- One half of a prosthetic thumb's skin, for y < 0; a mate covers y > 0. Datum: hinge centre; z toward the tip, x toward the palm.
- Inside: a metal core 12.6 mm wide, and a 10 mm motor, whose axis runs from x 10.5, z 16 to x 8.6, z 53, and which may not be loaded. Its flat lead, 4.8 x 0.8 mm, leaves the middle of its upper end and runs down between it and this half.
- The hinge pin ends at y −6.3 with an M2 thread. A fixed bracket carries it on a post, 8 mm wide, that comes up through the heel.
- A 3 mm pin from the core, at x 1.0, z 31.1, stands out from y −2.5 to −8. It takes 45 N from this half when the thumb pinches.
- Below, a fixed heel has a barrel-shaped mouth of 21.8 mm radius about the hinge. No gap may open over 55° of bend.
- A soft rubber tip starts at z 45.3 and must stay on.
- Outside: at most 24 mm across the whole thumb.
- Sweat and knocks; 300 a year, with no money for large moulds.

This half has to hide the drive and still bring the pinch into the core. It is sintered from PA12 and lacquered, so its undercuts cost no mould.

The wall is 1.3 mm, and the whole thumb is 21.6 mm across. Round the motor the room is 11 mm, so the motor stands clear. The force goes through a close 3 mm hole round the core's pin: 45 N on 3 x 5.5 mm is 2.7 MPa, which nylon bears for good.

Toward the palm the shell runs down into a visor, a curved skin of 21.4 mm radius about the hinge. It slides inside the heel's mouth with 0.4 mm to spare, and keeps the gap shut over the whole bend. A radial lower edge, 8° past the heel's, would do so only at the nose: the heel's edge passes 2.4 mm below the hinge centre, so with the thumb wide open a wedge of up to 1.7 mm would gape at the side, and end 17 mm from the hinge. The visor's lower edge is therefore a straight line that passes 3 mm below the hinge centre and falls 17° toward the palm. It laps the heel by 0.6 mm; the mate needs the same.

A countersunk M2 screw fixes the shell to the hinge pin. Higher up, a post has a 1.7 mm pilot for a thread-forming screw from the mate, so no head shows on this side there. At z 45 the skin steps in to half a peg with a 0.6 mm ridge, over which the rubber tip stretches.

CAD program (build123d, mm):

```python
"""Thumb near shell."""

import math
from functools import cache
from itertools import accumulate
from build123d import *

BEND_OPEN, BEND_SHUT = 47, 8
THUMB = [
    (-4.7, -6, 23.5, -6, 10.8, 3.2),
    (-4.7, 10, 21, 10, 10.8, 3.2),
    (-4.7, 22, 18.2, 22, 10.6, 3.1),
    (-4.7, 33, 16.6, 33, 10.2, 3),
    (-4.2, 45, 16.8, 45, 9.7, 3),
]
THUMB_TIP = [
    (-4.2, 45.3, 16.8, 45.3, 9.7, 3),
    (-1.9, 50.5, 19, 50.5, 9.5, 3),
    (0.8, 55.5, 21.3, 55.5, 9.2, 2.9),
    (3.5, 61, 22, 61, 8.7, 2.8),
    (6.2, 66.5, 21.2, 66, 7.8, 2.7),
    (8.3, 70.3, 19.5, 69.5, 6.3, 2.5),
    (11.5, 72, 16.8, 71.4, 3.2, 2.2),
]
THUMB_WALL = 1.3
RUBBER_WALL = 1.3
SEAM = 0.3
CLEAR = {1.6: 1.8, 2: 2.2, 2.5: 2.7, 3: 3.4, 4: 4.3}
PILOT = 1.7
AXLE_D = 3
RUN = 0.05
BARB = 0.6
BARB_Z = (5, 7)
LEAD_W = 5.4
WORM_X = 11.33
THUMB_MOTOR_D = 10
BEND_MOTOR_L = 37
HOUSING_X, HOUSING_Z, HOUSING_ROUND = (5.7, 16.9), (-12.9, 15.6), 3
THUMB_HOUSING_W = 12.6
THUMB_TILT = 3
EAR_R = 2.8
SPINE_W = 5
THUMB_DOWEL = (2.6, 31)
THUMB_DOWEL_L = 16
BRACKET_W = 8
HEEL_SEAM = [(-8, -2.8), (0, -2.8), (26, 12.3)]
THUMB_FOOT_R, VISOR_R, VISOR_HALF = 4.7, 21.4, 8.6
THUMB_SCREW = (0, 39.5)
HINGE_SCREW_Y = 8.8
X, Y, Z = Vector(1, 0, 0), Vector(0, 1, 0), Vector(0, 0, 1)
UP = (Align.CENTER, Align.CENTER, Align.MIN)
SIDE = Plane.XZ  # sketches of side profiles: x across, z up
FAR = 300  # through everything


def sin(degrees):
    return math.sin(math.radians(degrees))


def cos(degrees):
    return math.cos(math.radians(degrees))


def belt(*rounds):
    """The face inside a line drawn tight, anticlockwise, round circles (x, y, r). No r: a corner. Negative r: a hollow."""
    rounds = [(Vector(c[0], c[1]), c[2] if len(c) > 2 else 0) for c in rounds]
    pairs = list(zip(rounds, rounds[1:] + rounds[:1]))
    normals = [math.degrees(math.atan2((b - a).Y, (b - a).X) - math.acos((ra - rb) / (b - a).length)) for (a, ra), (b, rb) in pairs]
    edges = []
    for ((a, ra), (b, rb)), before, normal in zip(pairs, normals[-1:] + normals, normals):
        if ra:
            sweep = (normal - before) % 360 - 360 * (ra < 0)
            edges.append(Edge.make_three_point_arc(*(a + Vector(cos(t), sin(t)) * ra for t in (before, before + sweep / 2, normal))))
        edges.append(Edge.make_line(a + Vector(cos(normal), sin(normal)) * ra, b + Vector(cos(normal), sin(normal)) * rb))
    return Face(Wire(edges))


def panel(x0, x1, y0, y1, r=0):
    """A rectangle between two corners, with rounded corners."""
    return belt((x0 + r, y0 + r, r), (x1 - r, y0 + r, r), (x1 - r, y1 - r, r), (x0 + r, y1 - r, r))


def prism(face, plane, start, end):
    return Solid.extrude(plane.offset(start) * face, plane.z_dir * (end - start))


def across(face, y0=-FAR, y1=FAR):
    """A side profile, drawn out from y0 to y1."""
    return prism(face, SIDE, -y1, -y0)


def block(x0, x1, y0, y1, z0, z1):
    return Solid.make_box(x1 - x0, y1 - y0, z1 - z0, Plane((x0, y0, z0)))


def rod(at, along, d, length):
    return Solid.make_cylinder(d / 2, length, Plane(at, z_dir=along))


def bore(at, along, d, depth):
    with Locations(Plane(at, z_dir=along)):
        Cylinder(d / 2, depth, align=UP, mode=Mode.SUBTRACT)


def countersunk(at, along, d, depth):
    """A clearance hole for an ISO 10642 screw whose head lies flush at this point."""
    bore(at, along, CLEAR[d], depth)
    with Locations(Plane(at, z_dir=along)):
        Cone(1.12 * d, d / 2, 0.62 * d, align=UP, mode=Mode.SUBTRACT)


def smooth(rows, count):
    """Rows at even steps on gentle curves through the given ones."""
    steps = [max(abs(v - u) for u, v in zip(a[:5], b[:5])) for a, b in zip(rows, rows[1:])]
    rates = [[(v - u) / h for u, v in zip(a, b)] for a, b, h in zip(rows, rows[1:], steps)]
    slopes = [rates[0], *([(p * k + q * h) / (h + k) for p, q in zip(a, b)] for a, b, h, k in zip(rates, rates[1:], steps, steps[1:])), rates[-1]]
    starts, out = [0, *accumulate(steps)], []
    for i in range(count):
        s = starts[-1] * i / (count - 1)
        k = max(j for j in range(len(steps)) if starts[j] <= s)
        t, h = (s - starts[k]) / steps[k], steps[k]
        out.append([(1 + 2 * t) * (1 - t) ** 2 * a + t * (1 - t) ** 2 * h * p + t * t * (3 - 2 * t) * b + t * t * (t - 1) * h * q
                    for a, b, p, q in zip(rows[k], rows[k + 1], slopes[k], slopes[k + 1])])
    return out


def oval_points(centre, ahead, behind, aside, n_ahead, n_behind=None, points=24):
    """Points round centre, through centre + ahead, centre + aside and centre + behind."""
    spots = []
    for k in range(points):
        c, s = cos(360 * k / points), sin(360 * k / points)
        n = n_ahead if c > 0 else n_behind or n_ahead
        spots.append(centre + ((ahead * c if c > 0 else behind * -c) + aside * s) / (abs(c) ** n + abs(s) ** n) ** (1 / n))
    return spots


def closed(spots):
    return Wire([Edge.make_spline(spots, periodic=True, parameters=list(range(len(spots) + 1)))])


def oval(*sizes, **more):
    return closed(oval_points(*sizes, **more))


def slanted(rows, wall=0, count=12):
    """A smooth body through slanted rows, or the room that a wall leaves in it."""
    sections = []
    for x0, z0, x1, z1, half, n in smooth(rows, count):
        back, front = Vector(x0, 0, z0), Vector(x1, 0, z1)
        reach = (front - back) / 2 - (front - back).normalized() * wall
        sections.append(oval((back + front) / 2, reach, -reach, Y * (half - wall), n, points=16))
    return Solid.make_loft(sections)


def barbed_peg(rows, wall):
    root = rows[0][1]
    return slanted(rows, wall, 6) + (slanted(rows, wall - BARB, 6) & block(-FAR, FAR, -FAR, FAR, *(root + z for z in BARB_Z)))


WORM_TILT = Rot(0, -THUMB_TILT, 0)
SEAM_SLOPE = math.degrees(math.atan2(HEEL_SEAM[2][1] - HEEL_SEAM[1][1], HEEL_SEAM[2][0] - HEEL_SEAM[1][0]))


def above_seam(turn, lift=0):
    """All above the heel's slanted seam, when that is turned about the hinge toward the thumb's back."""
    drop = HEEL_SEAM[1][1] * cos(SEAM_SLOPE) + lift
    return Rot(0, -SEAM_SLOPE - turn, 0) * block(-FAR, FAR, -FAR, FAR, drop, FAR)


def visor(grow, start, end):
    """The barrel round the hinge that slides in the heel's mouth, between two angles above +x."""
    r, half = VISOR_R + grow, VISOR_HALF + grow
    side = [Vector(r / 2 + r / 2 * cos(a) ** 0.75, half * sin(a) ** 0.75) for a in (20, 40, 60, 78)]
    nose = Edge.make_spline([(r / 2, -half), *[Vector(p.X, -p.Y) for p in side[::-1]], (r, 0), *side, (r / 2, half)], tangents=[X, -X])
    section = Face(Wire([nose, *Wire.make_polygon([(r / 2, half), (0, half), (0, -half), (r / 2, -half)], close=False).edges()]))
    return Rot(0, -end, 0) * Solid.revolve(section, end - start, Axis.Y)


def thumb_peg(wall):
    x0, z, x1, _, half, n = THUMB[-1]
    return barbed_peg([(x0, z - 0.6, x1, z - 0.6, half, n), *THUMB_TIP[1:4]], wall)


@cache
def thumb_shell():
    shut, low = BEND_SHUT + 1, SEAM_SLOPE - BEND_OPEN - 43  # the visor starts so low that its edge runs into the foot
    dowel = WORM_TILT * Pos(THUMB_DOWEL[0], 0, THUMB_DOWEL[1])
    foot = across(belt((0, 0, THUMB_FOOT_R), (5.5, 8), (-THUMB_FOOT_R - 1, 8), (-THUMB_FOOT_R - 1, 0.5)))
    with BuildPart() as room:
        add(slanted(THUMB, THUMB_WALL))
        add(above_seam(shut, 2 * THUMB_WALL), mode=Mode.INTERSECT)
        add(block(-FAR, FAR, -FAR, FAR, THUMB[-1][1] - 2, FAR), mode=Mode.SUBTRACT)
        add(visor(-1.1, low - 5, SEAM_SLOPE + 30))
        add(WORM_TILT * block(WORM_X - LEAD_W / 2, WORM_X + LEAD_W / 2, -6.4, 1.5, 30, HOUSING_Z[1] + BEND_MOTOR_L + 3.6))  # way for the motor's lead, from the middle of its upper end
        add(across(belt((0, 0, EAR_R + 0.15), (8, 0), (8, HOUSING_Z[1] + 0.6), (0.3 - EAR_R, HOUSING_Z[1] + 0.6)), -THUMB_HOUSING_W / 2, THUMB_HOUSING_W / 2))  # the housing's ears
        add(WORM_TILT * prism(panel(0, HOUSING_X[1] + 0.2, -THUMB_HOUSING_W / 2 - 0.1, THUMB_HOUSING_W / 2 + 0.1, HOUSING_ROUND), Plane.XY, HOUSING_Z[0], HOUSING_Z[1] + 0.3))  # its lower corners come near the visor's edge
        add(block(-FAR, 6, -BRACKET_W / 2 - SEAM, BRACKET_W / 2 + SEAM, -FAR, 1.5))  # way for the bracket's post
        add(block(-1, 8, -THUMB_HOUSING_W / 2 - 0.1, THUMB_HOUSING_W / 2 + 0.1, -FAR, 1.5))
        for side in (-1, 1):
            bore((0, side * THUMB_HOUSING_W / 2, 0), Y * side, 6, 6)
            bore(dowel.position + Y * side * (SPINE_W / 2 + RUN), Y * side, 7, 10)
        bore((THUMB_SCREW[0], -15, THUMB_SCREW[1]), Y, 6.2, 30)
        add(WORM_TILT * rod((WORM_X, 0, 24), Z, THUMB_MOTOR_D + 1, HOUSING_Z[1] + BEND_MOTOR_L - 23.5))  # the motor stands clear, and takes no load
    with BuildPart() as shell:
        add(slanted(THUMB))
        add(above_seam(shut).cut(block(-FAR, 0, -FAR, FAR, -FAR, 1)).fuse(foot), mode=Mode.INTERSECT)
        add(visor(0, low, SEAM_SLOPE + 25) & above_seam(-BEND_OPEN, -2 * SEAM))  # with the thumb wide open, it still laps the heel's edge
        add(thumb_peg(RUBBER_WALL))
        add(room.part, mode=Mode.SUBTRACT)
        for side in (-1, 1):
            countersunk((0, side * HINGE_SCREW_Y, 0), Y * -side, 2, 4)
            bore((0, side * HINGE_SCREW_Y, 0), Y * side, 4.5, 4)
        bore(dowel.position - Y * (THUMB_DOWEL_L / 2 + SEAM), Y, AXLE_D, THUMB_DOWEL_L + 2 * SEAM)
    return shell.part


def screw_through(x, z, seat, reach):
    """A thread-forming screw from the far side: room for its head, clearance, and its pilot in the near half."""
    bore((x, seat, z), Y, 4.5, 20)
    bore((x, 0, z), Y, 2.4, seat)
    bore((x, 0, z), -Y, PILOT, reach)


THUMB_SCREW_Y = 3
whole = thumb_shell()
side = -1
screws = [(*THUMB_SCREW, THUMB_SCREW_Y, 7.3)]

with BuildPart() as half:
    add(whole)
    for screw in screws:
        screw_through(*screw)
    split(bisect_by=SIDE, keep=Keep.TOP if side < 0 else Keep.BOTTOM)

result = half.part
```
